In a model coupler, this part locks the jaw by dropping into its tail, and is lifted from below to free it. Heights are taken from the top of the coupler's roof.

1. The roof is 2.4 mm thick, with two 1.5 mm holes 4.2 mm apart. Between them stands a rounded ridge of 1.35 mm radius for the part to hang on.
2. Under one hole lies the jaw's tail, its top 4.0 mm down, with a 2 mm hole. The part must enter it by at least 1.2 mm and clear it when lifted 2.5 mm.
3. Under the other hole hangs a weight with a 1.25 mm blind hole, its mouth 9.8 mm and its floor 13.8 mm down. The weight's collar, 2.5 mm across and 1.4 mm high round the mouth, is crimped to hold it on the part.
4. The jaw pushes sideways with 3.2 N.
5. It falls by gravity alone. Indoor use; 40,000 a year.

One piece of wire can hang, lock and carry the weight. It is a J of 1.2 mm mild steel, bent on a wire former, threaded at one end and blackened. In 1.5 mm holes it has 0.3 mm of play, so it falls freely.

The bend has a 2.1 mm centre-line radius, which puts the legs 4.2 mm apart. Its inside radius of 1.5 mm sits over the ridge and is larger than the wire, so the wire bends without cracking.

The short leg ends 5.6 mm down, 1.6 mm inside the tail. A lift of 2.5 mm therefore clears it by 0.9 mm. With the push at its very tip, 3.2 mm below the roof, the stress is 3.2 × 3.2/0.17 = 60 MPa, a quarter of the steel's yield. The long leg reaches the floor of the weight's hole, which sets the weight's height without a gauge. But the hole is 0.05 mm wider than the wire, so on a smooth leg the crimped collar would have nothing to grip and the weight could slip off. The last 4 mm of the long leg therefore has an M1.2 thread, of 0.25 mm pitch, for the collar to be crimped into. It is cut, because rolling would swell the wire beyond the hole.

The model, in FreeCAD:

```python
"""Lock pin. The origin is the centre of the bend; the short leg is at +y."""

import FreeCAD as App
import Part
from FreeCAD import Vector

BOLSTER_Z = 11
ROOF_T = 2.4
HOOD_H = 4.9
PLAY = 0.3
LOCK_PLAY = 0.3
TAIL_T = 3
LOCK_D = 1.2
LOCK_PITCH = 0.25
THREAD_DEPTH = 0.15
LOCK_BEND = 2.1
LOCK_BITE = 1.6
LIFT = 2.5
WEIGHT_GRIP = 4
ROOF_Z = BOLSTER_Z + HOOD_H
TAIL_Z = BOLSTER_Z + PLAY + TAIL_T
LOOP_Z = ROOF_Z + ROOF_T - LOCK_PLAY / 2
COLLAR_Z = BOLSTER_Z - LIFT
SHORT_LEG, LONG_LEG = LOOP_Z - TAIL_Z + LOCK_BITE, LOOP_Z - COLLAR_Z + WEIGHT_GRIP

short_leg = Part.makeCylinder(LOCK_D / 2, SHORT_LEG, Vector(0, LOCK_BEND, -SHORT_LEG))
long_leg = Part.makeCylinder(
    LOCK_D / 2, LONG_LEG - WEIGHT_GRIP, Vector(0, -LOCK_BEND, WEIGHT_GRIP - LONG_LEG)
)
section = Part.makeCircle(LOCK_D / 2, Vector(0, LOCK_BEND, 0), Vector(0, 0, 1))
bend = Part.Face(Part.Wire(section)).revolve(Vector(0, 0, 0), Vector(1, 0, 0), 180)

# The weight's collar is crimped into this cut M1.2 thread, drawn as rings
rings = [
    (LOCK_D / 2 - THREAD_DEPTH * (i % 2 == 0), i * LOCK_PITCH / 2)
    for i in range(round(2 * WEIGHT_GRIP / LOCK_PITCH) + 1)
]
profile = [
    Vector(r, -LOCK_BEND, z - LONG_LEG)
    for r, z in [(0, 0), *rings, (0, WEIGHT_GRIP), (0, 0)]
]
thread = Part.Face(Part.makePolygon(profile)).revolve(
    Vector(0, -LOCK_BEND, 0), Vector(0, 0, 1), 360
)

result = short_leg.multiFuse([bend, long_leg, thread])
Part.show(result)
```
